One piece must collimate the emitter's light and focus the returning light in a reflector sensor, at 660 nm. Nobody will adjust the focus in production.

Take the front face of the black optic holder as datum. The piece sits on it. Behind the face are two bores, 2.7 mm either side of the axis, each with a 4.3 mm mouth. Each ends in a 0.6 mm stop 10.6 mm behind the face. The beam from a stop should spread by less than 4°.

From the face a divider, 1 mm thick and 7 mm wide, projects 2 mm forward between the two paths and must pass through. The window around the piece has an 11.6 mm bore, and its inner face is 1.7 mm ahead of the datum, with a keyway 0.4 mm deep for the divider's tip. Polarising films, 0.2 mm thick, go on the piece's front and need a flat seat. Volume is 100,000 a year.

Both lenses are moulded as one acrylic plate, so their spacing comes from the tool. The flat side faces forward for the films, and the domes reach 0.4 mm into the holder's bores.

From the dome's crest to the stop is 10.6 - 0.4 = 10.2 mm. With an index of 1.489 this needs a vertex radius of 10.2 × 0.489 = 5 mm. The curve is a hyperbola, which brings parallel light to one point without spherical aberration. The spread is 0.6 / 10.2 = 0.059 rad, or 3.4°. Each dome is 4.1 mm across, 0.1 mm clear of its bore all round.

The plate is 11.4 mm across and 1.2 mm thick, which leaves 0.3 mm between film and window. A gap of 7.1 x 1.1 mm lets the divider through and sets the angle. Webs of about 2 mm at its ends join the halves. The edges have 2° of draft.

The part in FreeCAD (millimetres):

```python
"""Twin lens. Two plano-convex aspheric lenses, joined by a web at each end of the divider's gap.
The flat front is at z = 0 and Z points back, so the holder's front face is at z = PLATE_T."""

from math import sqrt, tan, radians
import FreeCAD as App
import Part
from FreeCAD import Vector

CHANNEL = 2.7  # from the plate's axis to each lens's
PLATE_D, PLATE_T, PLATE_DRAFT, LENS_D, LENS_R, INDEX = 11.4, 1.2, 2, 4.1, 5, 1.489
DIVIDER_T, DIVIDER_W, PLAY = 1, 7, 0.1
CONIC = INDEX**2 - 1  # a hyperbola, which has no spherical aberration
LENS_SAG = [(r, (sqrt(LENS_R**2 + CONIC * r**2) - LENS_R) / CONIC) for r in (LENS_D * i / 12 for i in range(7))]
LENS_RISE = LENS_SAG[-1][1]
CHANNELS = [(CHANNEL, 0), (-CHANNEL, 0)]


def slot_wire(r, z):
    """Slot along Y with end radius r, at height z."""
    y = (DIVIDER_W - DIVIDER_T) / 2
    return Part.Wire([
        Part.LineSegment(Vector(r, -y, z), Vector(r, y, z)).toShape(),
        Part.Arc(Vector(r, y, z), Vector(0, y + r, z), Vector(-r, y, z)).toShape(),
        Part.LineSegment(Vector(-r, y, z), Vector(-r, -y, z)).toShape(),
        Part.Arc(Vector(-r, -y, z), Vector(0, -y - r, z), Vector(r, -y, z)).toShape(),
    ])


points = [Vector(r, 0, LENS_RISE - sag) for r, sag in LENS_SAG]
curve = Part.BSplineCurve()
curve.interpolate(points)
base = Part.makePolygon([points[-1], Vector(0, 0, 0), points[0]])
profile = Part.Face(Part.Wire([curve.toShape()] + base.Edges))
dome = profile.revolve(Vector(0, 0, 0), Vector(0, 0, 1), 360)

# the draft narrows the plate and widens the gap towards the top
draft = PLATE_T * tan(radians(PLATE_DRAFT))
plate = Part.makeCone(PLATE_D / 2, PLATE_D / 2 - draft, PLATE_T)
gap_r = (DIVIDER_T + PLAY) / 2
gap = Part.makeLoft([slot_wire(gap_r, 0), slot_wire(gap_r + draft, PLATE_T)], True, True)
lens = plate.cut(gap)
lens = lens.multiFuse([dome.translated(Vector(x, y, PLATE_T)) for x, y in CHANNELS]).removeSplitter()

result = lens
Part.show(result)
```
